On the fibre socket of a laser welding head, a locking ring is lifted by hand against a wave spring, and this nut backs the spring, guides the ring and ends its lift at 1.9 mm. Taking the 22 mm shoulder on the stainless socket as zero, the socket's M21 × 0.5 thread runs from 1.2 to 4.25 mm outward, where the ring's end wall begins; a thrust washer of 22 mm bore rests with its outer face 1.9 mm behind the shoulder, and the spring on it (28 mm outside, 23.4 mm inside, 7 mm free, 12 N/mm) is to be 4.6 mm long at rest. The ring's 28.2 mm bore slides and turns around the nut, no oil is allowed because its vapour would fog nearby optics, and 1,500 nuts are needed each year.

Three jobs fit in one turned piece with two diameters.

The skirt is 23 mm across and 2.7 mm long. It leaves the spring 0.4 mm of play; the ring's bore leaves only 0.2 mm, and so centres the spring. The skirt's end face rests on the socket's shoulder. The skirt is wider than the 22 mm journal, so the thrust washer meets it after exactly 1.9 mm of lift. The spring is then 2.7 mm long and pushes with (7 − 2.7) × 12 = 52 N.

The flange backs the spring. At 28.12 mm it leaves the ring 0.08 mm of play and guides it. It is 1.2 mm thick, which makes the nut 3.9 mm long and keeps it 0.35 mm below the ring's end wall. A spanner slot, 1.5 mm wide and 0.6 mm deep, crosses the outer face. The spring acts about 1.35 mm outside the skirt; spread evenly round it, bending under the slot is 6 × 52 × 1.35 / (π × 23 × 0.6²) = 16 N/mm².

Brass C360 suits the oil-free thread: stainless on stainless could seize there. Adhesive on the thread keeps the turning ring from working the nut loose.

The model, in OpenSCAD:

```openscad
// Spring nut.

$fn = 96;

RING_THREAD_D = 21;
BAYONET_BORE = 28.2;
LIFT = 1.9;
SPRING_L = 4.6;

LAND_D = BAYONET_BORE - 0.08;
SKIRT_D = 23;
SKIRT_L = SPRING_L - LIFT;
SPRING_NUT_L = SKIRT_L + 1.2;
NUT_SLOT = [0.6, 32, 1.5];  // depth, length, width

eps = 0.01;

// Revolves (x, diameter) points about the x axis.
module spin(points) {
    rotate([0, 90, 0])
        rotate_extrude()
            polygon([for (p = points) [p[1] / 2, p[0]]]);
}

difference() {
    spin([
        [0, RING_THREAD_D],
        [0, SKIRT_D],
        [SKIRT_L, SKIRT_D],
        [SKIRT_L, LAND_D],
        [SPRING_NUT_L, LAND_D],
        [SPRING_NUT_L, RING_THREAD_D]
    ]);
    translate([SPRING_NUT_L - NUT_SLOT[0], -NUT_SLOT[1] / 2, -NUT_SLOT[2] / 2])
        cube(NUT_SLOT + [eps, 0, 0]);
}
```
